A push-pull clamp needs the part that turns its piston's stroke into the plunger's. It swings 97.5 degrees about a fixed pivot, which is the datum.

The knee pin, which carries the links to the plunger, is at x = 22, y = 0. The piston rod's pin is at x = 29, y = 28. All three pins are hard and ground: 7.88 mm at pivot and knee, 6.88 at the rod. The part runs in gaps of 6.58 mm between the body's lugs, between the links and in the rod's fork, whose floor is 11 mm from the rod pin. When shut, it must land on a flat stop 8 mm below the knee's centre.

Shut, it carries 3.8 kN between pivot and knee. The piston adds up to 724 N at its pin. Half a million strokes a year; 6,000 parts a year.

All three joints share one mid-plane, so a flat plate does the job. At 6 mm thick it has 0.29 mm of play on each side in the 6.58 mm gaps.

Pivot and knee are joined by a bar with 8 mm end radii, which also brings its edge to the stop. The pins bear 3800 / (8 x 6) = 79 MPa. The arm to the rod's pin is 13 mm wide with a 6.5 mm end radius, 4.5 clear of the fork's floor. When shut, the arm leans back under the 12 mm rod, and its flank passes the floor's lower edge with 2.4 to spare. If the full 724 N pushed square to it, the arm would see 21 N m at the knee, or 124 MPa. Fillets of R8 and R10 ease the corners where it joins the bar.

S235 strip is strong enough at these stresses and blanks easily. The three holes are drilled and reamed in one jig, because their spacing sets where the knee locks. Case-hardening then gives the holes and the landing edge a surface that wears slowly, and zinc protects it.

The part in CadQuery (millimetres):

```python
"""Crank. Flat in xy: the pivot at the origin, the knee on x, the piston rod's eye above it."""

import math
import cadquery as cq

RIVET_BUSH = 8
PIN_BUSH = 7
CRANK = 22
ROD_EYE = (7, 28)
CRANK_T = 6
CRANK_R = 8
EYE_R = 6.5
CRANK_EYE = (CRANK + ROD_EYE[0], ROD_EYE[1])


def heading(a, b):
    return math.degrees(math.atan2(b[1] - a[1], b[0] - a[0]))


def crank_holes():
    return [((0, 0), RIVET_BUSH), ((CRANK, 0), RIVET_BUSH), (CRANK_EYE, PIN_BUSH)]


arm = (
    cq.Workplane("XY")
    .center(CRANK / 2, 0)
    .slot2D(CRANK + 2 * CRANK_R, 2 * CRANK_R)
    .extrude(CRANK_T)
)
eye_arm = (
    cq.Workplane("XY")
    .center(CRANK + ROD_EYE[0] / 2, ROD_EYE[1] / 2)
    .slot2D(math.hypot(*ROD_EYE) + 2 * EYE_R, 2 * EYE_R, heading((CRANK, 0), CRANK_EYE))
    .extrude(CRANK_T)
)
crank = arm.union(eye_arm)

for corner, radius in (((CRANK - EYE_R, CRANK_R), 8), ((CRANK + CRANK_R, EYE_R / 2), 10)):
    crank = (
        crank.edges("|Z")
        .edges(cq.selectors.NearestToPointSelector((*corner, CRANK_T / 2)))
        .fillet(radius)
    )

for centre, d in crank_holes():
    crank = crank.faces(">Z").workplane(origin=(0, 0, 0)).pushPoints([centre]).hole(d)

result = crank
```
